A thin shutter, 0.3 mm thick with a 2.2 mm pivot hole, has to swing freely under the face of a telescope's eyecup, on a pivot that can never work loose. Taking the underside of the face as zero, the face is 0.8 mm thick above it with a 1.3 mm hole, and the chamber below is 0.9 mm deep, with its wall 3.8 mm from the pivot's axis. The shutter turns through 68 degrees, pushed by a fingernail with about 1 N, and springs against the chamber with 1.4 N; the top of the pivot shows on the face and is touched by fingers, and 1,500 are needed a year.

Clamping the face while leaving the shutter free calls for a shoulder. It is 2 mm across and 0.35 mm long, 0.05 mm more than the shutter's thickness. The rivet is set hard against the face, and the shutter still turns.

Below the shoulder, a head 3.6 mm across and 0.35 mm thick overlaps the shutter's hole by 0.7 mm all round. It ends 0.7 mm below the face, 0.2 mm clear of the chamber's floor.

The tail starts as a 1.2 mm shank that drops through the 1.3 mm hole. Peening swells it to fill the hole and forms a smooth dome, 2.1 mm across and 0.7 mm high, that fingers can rub.

I turn it from C260 brass rod, which is ductile enough to peen; free-cutting brass tends to crack.

The model, in CadQuery:

```python
"""Rivet. A shoulder rivet. Its shoulder bears under the face at z = 0, and its tail is the stud on the face."""

import math

import cadquery as cq

FACE_T = 0.8
STUD_D, STUD_H = 2.1, 0.7  # the rivet's tail, as set
RIVET_D, RIVET_HOLE, RIVET_TAIL_L, RIVET_HEAD_D, RIVET_HEAD_T = 1.2, 1.3, 1.4, 3.6, 0.35
JOURNAL_D = 2
END_PLAY = 0.05
SHUTTER_T = 0.3


def boss(d, z0, z1):
    return cq.Workplane("XY", origin=(0, 0, z0)).circle(d / 2).extrude(z1 - z0)


peened = True

journal = SHUTTER_T + END_PLAY
rivet = boss(RIVET_HEAD_D, -journal - RIVET_HEAD_T, -journal).union(boss(JOURNAL_D, -journal, 0))
if peened:
    dome_r = ((STUD_D / 2) ** 2 + STUD_H**2) / (2 * STUD_H)
    half_angle = math.asin(STUD_D / 2 / dome_r) / 2
    stud = (
        cq.Workplane("XZ", origin=(0, 0, FACE_T))
        .moveTo(0, STUD_H)
        .threePointArc(
            (dome_r * math.sin(half_angle), STUD_H - dome_r * (1 - math.cos(half_angle))),
            (STUD_D / 2, 0),
        )
        .lineTo(0, 0)
        .close()
        .revolve(360, (0, 0, 0), (0, 1, 0))
    )
    rivet = rivet.union(boss(RIVET_HOLE, 0, FACE_T)).union(stud)
else:
    rivet = rivet.union(boss(RIVET_D, 0, FACE_T + RIVET_TAIL_L))

result = rivet
```
